When a user drops a microplate into the nest of a dispenser's tray, this small fence guides its rear edge on the right-hand side. From the middle of the nest's floor (x back, y left), its wall stands at x 43.1 mm, 0.7 mm behind the plate once a sprung pusher has pressed that forward; the space from y -15 to 20 belongs to the user's fingers, 5 mm screw heads sit on the tray at 53.5, -23.5 and 50, -54.5, and nozzles come down to 16 mm above the floor. It rests on a flat tray with a 4 mm frame below, may be pushed backward by hand with 50 N, gets splashed with reagent and wiped with 70% ethanol, and is made 300 times a year.

Between the finger space and the pusher's screw there is room for a straight block, 22.5 mm long, 6.9 mm wide and 6.5 mm high. It is milled from black acetal, which is slippery against the plate and stands water and ethanol. Its back lies at x 50, 1 mm in front of the nearest screw head.

The hand's push tips the block about its back edge, 3.5 mm behind the screws. With 50 N at the top, they pull with 50 x 6.5 / 3.5 = 93 N, or 46 N each. Two 1.7 mm pilot holes, 12 mm apart, share that load and keep the block from turning. They come from below, 5.1 mm deep, and leave 1.4 mm of closed top, so reagent cannot stand in them.

A 0.8 mm bevel around the top leads the plate in if it is set down slightly too far back.

The model, in FreeCAD:

```python
"""Rear fence."""

import FreeCAD as App
import Part
from FreeCAD import Vector

pilot_d = 1.7  # for 2.2 tapping screws
nest = (86.2, 128.4)
tray_t = 1
frame_t = 4
fence_h, fence_back, lead_in = 6.5, 50, 0.8
under = -tray_t - frame_t
fence_screws = [(46.5, -21), (46.5, -33)]

outline = [(nest[0] / 2, -38.5), (fence_back, -38.5), (fence_back, -16), (nest[0] / 2, -16)]

plan = Part.Face(Part.makePolygon([Vector(x, y, 0) for x, y in outline + outline[:1]]))
piece = plan.extrude(Vector(0, 0, fence_h))
top_edges = [e for e in piece.Edges if e.CenterOfMass.z > fence_h - 0.01]
piece = piece.makeChamfer(lead_in, top_edges)
holes = [Part.makeCylinder(pilot_d / 2, 10.1, Vector(x, y, under)) for x, y in fence_screws]
piece = piece.cut(holes)

result = piece
Part.show(result)
```
